Up to 20 ml of sample, water or 70% ethanol spilled in a spectrophotometer must be caught above a motor that turns a vial cup, and led out under the case. From the cup's axis and the top of the 3 mm bench plate (x right, y back, z up, in mm), liquid falls from a 17.8 mm tube on the axis ending at z 7 and a 5 mm drain at x 13.5 ending at z 6.5; the plate has holes of 9.5 on the axis, 10.5 at (-6, -20) and 3.4 at (-5, 19), and the case's 13 mm outlet lies below the second, at z -19 to -22. Room ends at the compartment's underside at z 8.5, a bracket at x -13.4 and 7 mm motor bosses at (8, ±17.5), while the cup turns with a 7 mm stem and a skirt 10.9 inside, open at z 4 and roofed at z 7.2; 3,000 a year.

Liquid must leave by one way only, though the motor's shaft comes up through the floor. A collar 10 mm across therefore surrounds the cup's stem. It rises 4.9 mm from the floor and reaches 2.4 mm up inside the turning skirt, with about 0.45 mm of air, so drips land outside it.

The tray is moulded in black polypropylene, which water and ethanol do not attack. Floor and walls are about 1.5 mm.

In plan it is a T: one arm runs from the outlet past the vial, the other reaches under the well's drain. The corners between them leave the motor's bosses free by 1 mm or more. The rim is 8.3 mm high, 0.2 mm below the compartment, so both inlets end inside it.

The spout's bore is at least 6.5 mm, wider than the 5 mm drain. It ends 3 mm below the outlet's edge, so drops fall outside the case. A short spigot in the 9.5 mm hole centres the collar, and a boss takes one screw from below.

CAD program (FreeCAD, mm):

```python
"""Drip tray. It lies under vial and well; a collar keeps spills off the motor's shaft, and a spout leads them out of the case.
The brief's datum, the cup's axis at the top of the bench plate, lies here at (-158, -85, 49)."""

from math import radians, tan
import FreeCAD as App
import Part
from FreeCAD import Vector

DRAIN_AT, DRAIN_Z = (-164, -105), 27  # spills leave under the case
BEAM_Y = -85
VIAL_X = -158
VIAL_Z = 58
DRIP_PLAN, DRIP_T, DRIP_TOP, DRIP_SCREW = [(-171, -155, -111, -60), (-160, -137, -98, -72)], 1.5, 57.3, (-163, -66)
BENCH_Z = 49
BENCH_T = 3
BASE_Z = BENCH_Z - BENCH_T
PILOT = 2.4


def pin(d, z0, z1, draft=0, at=(0, 0)):
    """Round boss or hole, d across at z0; it narrows toward z1."""
    h, base, way = abs(z1 - z0), Vector(at[0], at[1], z0), Vector(0, 0, z1 - z0)
    if draft:
        return Part.makeCone(d / 2, d / 2 - h * tan(radians(draft)), h, base, way)
    return Part.makeCylinder(d / 2, h, base, way)


def drip_plan(inset, z, shrink=0):
    """Outline at height z; shrink offsets it inward, rounded corners included."""
    i = inset + shrink
    (ax0, ax1, ay0, ay1), (bx0, bx1, by0, by1) = [(x0 + i, x1 - i, y0 + i, y1 - i) for x0, x1, y0, y1 in DRIP_PLAN]
    corners = [Vector(x, y, z) for x, y in [
        (ax0, ay0), (ax1, ay0), (ax1, by0), (bx1, by0),
        (bx1, by1), (ax1, by1), (ax1, ay1), (ax0, ay1),
    ]]
    arcs = []
    for n, p in enumerate(corners):
        a = (corners[n - 1] - p).normalize()
        b = (corners[(n + 1) % len(corners)] - p).normalize()
        r = 1.5 - shrink if a.cross(b).z < 0 else 1.5 + shrink  # outer corners tighten, inner ones widen
        middle = p + (a + b) * (r * (1 - 0.5 ** 0.5))
        arcs.append((p + a * r, middle, p + b * r))
    edges = []
    for n, (start, middle, end) in enumerate(arcs):
        edges.append(Part.Arc(start, middle, end).toShape())
        edges.append(Part.LineSegment(end, arcs[(n + 1) % len(arcs)][0]).toShape())
    return Part.Wire(edges)


def prism(inset, z0, z1, draft):
    """The drip plan, extruded from z0 to z1; it narrows toward z1."""
    wires = [drip_plan(inset, z0), drip_plan(inset, z1, abs(z1 - z0) * tan(radians(draft)))]
    if z1 < z0:
        wires.reverse()
    return Part.makeLoft(wires, True, True)


vial, floor = (VIAL_X, BEAM_Y), BENCH_Z + DRIP_T
part = prism(0, BENCH_Z, DRIP_TOP, 1)
part = part.cut(prism(DRIP_T, DRIP_TOP, floor, 1))
part = part.fuse([
    pin(10, floor, VIAL_Z - 2.6, 0.5, vial),
    pin(9.3, BENCH_Z, BENCH_Z - 1.2, at=vial),
    pin(6, floor, DRIP_TOP, 1, DRIP_SCREW),
    pin(9.5, BENCH_Z, DRAIN_Z - 3, 0.5, DRAIN_AT),
]).removeSplitter()
part = part.cut([
    pin(7.8, VIAL_Z, BASE_Z, 0.5, vial),
    pin(7, floor, DRAIN_Z - 3, 0.5, DRAIN_AT),
    pin(PILOT, BENCH_Z, BENCH_Z + 7.1, at=DRIP_SCREW),
])

result = part.removeSplitter()
Part.show(result)
```
